- Keeps a bouncing 10 mm steel ball on a straight, falling stretch of marble track. One stands on each side.
- Datum: middle plane and top edge of the upper support, x along the track, z up.
- The supports are 4 mm plates at x = 0 and 174; the lower one's top is at z = −51.
- The ball rides on two rail edges 7 mm apart, running from (8, 2.0) to (166, −44.3) and nearly level beyond, as far as x = −6 and 180. The guard stands against a rail's outer face.
- Two 4 mm square cross pins come through the rail at (39.6, −14.0) and (134.4, −41.9), turned 16.3° with the slope.
- Level decks lie on the supports: top faces at z = 4 and −47, edges at x = 5 and 169.
- Fitted by hand without glue, from sheet wood; 8,000 a year.

A ball on rails 7 mm apart has its centre 3.6 mm above their edges, so the guard has to stand well above that, right up to the decks. It is a flat strip of 4 mm birch plywood, laser-cut, and the same piece fits either side of the track.

Its top edge follows the slope, 16 mm or more above the rail along the ramp and 13 mm at the lower tip. A ball's centre would have to bounce almost 10 mm to get over at the lowest place.

Below deck level the body spans x = 6 to 168, which leaves 1 mm to each deck's edge. Above, a nose at each end reaches 6 mm past the support's middle plane and passes 0.5 mm over the deck, so no gap opens at the joint.

Two mortises, turned with the slope and 0.08 mm tight, grip the pins. Seven 14 × 3 mm slots run along the upper part.

The model, in FreeCAD:

```python
"""Long guard, drawn flat: y here is the brief's z, and z runs through the thickness from its middle."""

from math import atan2, degrees, hypot, radians, tan
import FreeCAD as App
import Part
from FreeCAD import Vector

T = 4
TIGHT = 0.08
PLAY = 0.5  # between layers that pass each other
LAYER = T + PLAY
RAIL_END = 6
RAIL_DEPTH = 9
LAND = 8
LAND_SLOPE = 4
RAIL_START, RAIL_FINISH = 3, 5.7  # a rail's running edge above the towers at its two ends
BEND_R = 20
SET_BACK = 8
SIDE_H, SIDE_PINS = 19, (0.2, 0.8)
TRACK_Y = 38
BENDS = {  # centre along the rail, height
    "A": (TRACK_Y + BEND_R, 231),
    "B": (248, 180),
}

span = BENDS["B"][0] - BENDS["A"][0] - 2 * SET_BACK
drop = BENDS["B"][1] - BENDS["A"][1]

# Gentle at both ends, where it crosses its towers
land = RAIL_END + LAND
fall = land * tan(radians(LAND_SLOPE))
head, last = -RAIL_END, span + RAIL_END
start = (head + land, RAIL_START - fall)
end = (last - land, drop + RAIL_FINISH + fall)
way = (end[0] - start[0], end[1] - start[1])
length = hypot(*way)


def along_ramp(shape, shares, above=-6.8):
    turned = shape.rotated(Vector(0, 0, 0), Vector(0, 0, 1), degrees(atan2(way[1], way[0])))
    return [
        turned.translated(Vector(start[0] + way[0] * share, start[1] + above + way[1] * share, 0))
        for share in shares
    ]


def slot(overall, width):
    r = width / 2
    x = overall / 2 - r
    z = -T / 2
    wire = Part.Wire([
        Part.LineSegment(Vector(-x, -r, z), Vector(x, -r, z)).toShape(),
        Part.Arc(Vector(x, -r, z), Vector(x + r, 0, z), Vector(x, r, z)).toShape(),
        Part.LineSegment(Vector(x, r, z), Vector(-x, r, z)).toShape(),
        Part.Arc(Vector(-x, r, z), Vector(-x - r, 0, z), Vector(-x, -r, z)).toShape(),
    ])
    return Part.Face(wire).extrude(Vector(0, 0, T))


count = int(length // 22)
pin = Part.makeBox(T - TIGHT, T, T, Vector(-(T - TIGHT) / 2, -T / 2, -T / 2))
pins = along_ramp(pin, SIDE_PINS)
windows = along_ramp(slot(14, 3), [(k + 0.5) / count for k in range(count)], 11)

outline = [
    (head, SIDE_H),
    (head, LAYER),
    (RAIL_END, LAYER),
    (RAIL_END, -RAIL_DEPTH),
    (span - RAIL_END, drop - RAIL_DEPTH),
    (span - RAIL_END, drop + LAYER),
    (last, drop + LAYER),
    (last, drop + SIDE_H),
    (end[0], drop + SIDE_H + 4),
    (start[0] + 6, SIDE_H),
]
points = [Vector(x, y, -T / 2) for x, y in outline]
guard = Part.Face(Part.makePolygon(points + points[:1])).extrude(Vector(0, 0, T))

# the corner above the ramp's lower end is almost flat and stays sharp
corners = [
    e for e in guard.Edges
    if e.BoundBox.ZLength > T / 2 and abs(e.CenterOfMass.x - end[0]) > 0.1
]
guard = guard.makeFillet(1, corners)
guard = guard.cut(pins + windows)

result = guard
Part.show(result)
```
